Dirt must stay in a pool cleaner's filter basket when its pump stops. Please design the valve that lies over the basket's inlet and that the water itself opens.

The inlet is a slot of 219 x 15 mm in a flat floor 2.2 mm thick. Along one side the floor has five 4 mm holes, 48 mm apart, on a line 16 mm from the slot's middle. The basket's walls stand 5 mm behind that line and 30 mm in front of it, and leave 295 mm lengthwise. Under the holes 29 mm are free in depth, but the inlet duct's wall stands some 3.5 mm from their line, on the slot's side.

About 7.5 m³/h flows up through the slot. The water is chlorinated and carries sand and leaves. We need 20,000 a year, and fitting should take no tools.

A hinged plate would need a pin, which sand can jam. I press the valve in one piece of EPDM, which stands chlorinated water, and let the rubber bend.

The leaf is 244 mm long and 2 mm thick. It overlaps the slot by about 12 mm at the ends and 5 mm at the free edge. A groove thins it to 0.5 mm, 4.6 mm from the holes' line, so it bends there and not across the slot. Opened to 55°, its edge stands some 20 mm up, more than the slot's width. The moving leaf weighs only about 2 g in water, so it is the groove's spring that shuts it, and that the flow must overcome.

That spring must be soft. With a modulus of 3 N/mm², a web under the groove 244 mm long, 1 mm thick and 1.7 mm wide would take about 35 N mm to bend to 55°. The water leaves the slot at 0.63 m/s and gives only about 8 N mm there, so the leaf would stop near half that angle, with its edge some 11 mm up. So the groove is 1.5 mm deep, with its floor 1.7 mm wide: the 0.5 mm that is left takes an eighth, about 4 N mm, and the water lifts the leaf past 55°.

Four low ribs stiffen it across the slot. Five studs pull through the holes, and their heads, 5.2 mm across, spring out under the floor. The heads alone would leave nothing to pull: a head jams in its hole while its tip is still 0.8 mm short of the floor's underside. So each head has a tail 2.4 mm thick and 12 mm long for the fingers, which can stay on: it ends 15 mm under the floor, where 29 mm are free, and clears the duct's wall by some 2 mm.

The model, in CadQuery:

```python
"""Inlet flap."""

import math
import cadquery as cq

BASKET_WALL = 2.2
FLAP_L, FLAP_Y, FLAP_T, FLAP_STUD_Y, FLAP_STUD_X, STUD_D = 244, (60.3, 92.5), 2, 64, (-96, -48, 0, 48, 96), 4
FLAP_ROOT, FLAP_WEB, STUD_TAIL = 4.6, 0.5, 12  # the groove's place, the rubber left under it, and the studs' tails


def tan(degrees):
    return math.tan(math.radians(degrees))


def flap(length, y0, y1, studs, floor):
    """A rubber flap on z = 0 with a row of pull-through studs along y = 0."""
    r = STUD_D / 2
    tail_end = -floor - 3 - STUD_TAIL  # the fingers pull the stud through by its tail
    stud = (
        cq.Workplane("XZ")
        .polyline([(0, 0), (r, 0), (r, -floor), (r + 0.6, -floor), (r + 0.6, -floor - 0.6), (r - 0.8, -floor - 3), (r - 0.8, tail_end), (0, tail_end)])
        .close()
        .revolve(360, (0, 0), (0, 1))
    )
    part = (
        cq.Workplane("XY", origin=(0, (y0 + y1) / 2, 0))
        .box(length, y1 - y0, FLAP_T, centered=(True, True, False))
        .edges("|Z")
        .fillet(3)
    )
    for x in studs:
        part = part.union(stud.translate((x, 0, 0)))

    top = 2.8 / 2
    bottom = top - (FLAP_T - FLAP_WEB) * tan(20)
    groove = (
        cq.Workplane("YZ")
        .polyline([(FLAP_ROOT - top, FLAP_T), (FLAP_ROOT - bottom, FLAP_WEB), (FLAP_ROOT + bottom, FLAP_WEB), (FLAP_ROOT + top, FLAP_T)])
        .close()
        .extrude(length / 2 + 1, both=True)
    )
    return part.cut(groove)  # it bends along this groove, which runs out at both ends


width = FLAP_Y[1] - FLAP_STUD_Y
ribs = (
    cq.Workplane("XY")
    .workplane(offset=FLAP_T)
    .pushPoints([(x + 24, width / 2 + 3) for x in FLAP_STUD_X[:-1]])
    .rect(1.6, width - 10)
    .extrude(1.5, taper=5)
)  # stiffening ribs

result = flap(FLAP_L, FLAP_Y[0] - FLAP_STUD_Y, width, FLAP_STUD_X, BASKET_WALL).union(ribs)
```
